- Stops rain where a robot's camera pedestal passes through its plastic lid.
- All sizes are about the pedestal's vertical axis.
- The lid has an opening of 75 x 89 mm with 4 mm corners; its top is flat round the opening.
- The pedestal's foot, 72 x 86 mm, goes down through the opening and stands on metal below.
- Above the lid the pedestal widens to a flat shoulder of 85 x 100 mm with 3 mm corners. The gap between shoulder and lid is 2 mm. It is set by the metal foot and by the plastic blocks that carry the lid on the same metal.
- The gasket carries no load and must not lift the pedestal. Nothing moves once it is fitted.
- It must stay in place on the lid while the pedestal is lowered.
- Outdoor use, IP54; 100 needed a year.

The metal foot and the lid's blocks fix the gap at 2 mm, so the seal must be soft enough to follow the formed lid without pushing the pedestal up. Closed-cell foam does this and does not soak up water. A sheet 3 mm thick is squeezed by a third.

The frame's outside follows the shoulder, 85 x 100 mm, so no foam shows or catches water beyond it. Its inside follows the lid's opening, 75 x 89 mm, so none hangs in the hole where the foot passes. That leaves a band 5 mm wide along the sides and 5.5 at the ends.

It is laser-cut from self-adhesive sheet in one piece. The frame has no joint to leak, and it stays on the lid as the pedestal comes down.

CAD program (FreeCAD, mm):

```python
"""Pedestal gasket."""

import FreeCAD as App
import Part
from FreeCAD import Vector

FOAM_T = 3
FOOT = (72, 86)
SHOULDER_Z = 232
PEDESTAL = [(85, 100, SHOULDER_Z), (71, 80, 317.5), (58, 66, 324)]
PEDESTAL_R = 3


def slab(w, h, r, depth):
    """A rounded rectangle, extruded along z."""
    box = Part.makeBox(w, h, depth, Vector(-w / 2, -h / 2, 0))
    upright = [e for e in box.Edges if abs(e.CenterOfMass.z - depth / 2) < 1e-6]
    return box.makeFillet(r, upright)


def make_pedestal_gasket():
    gasket = slab(*PEDESTAL[0][:2], PEDESTAL_R, FOAM_T)
    return gasket.cut(slab(FOOT[0] + 3, FOOT[1] + 3, PEDESTAL_R + 1, FOAM_T))


result = make_pedestal_gasket()
Part.show(result)
```
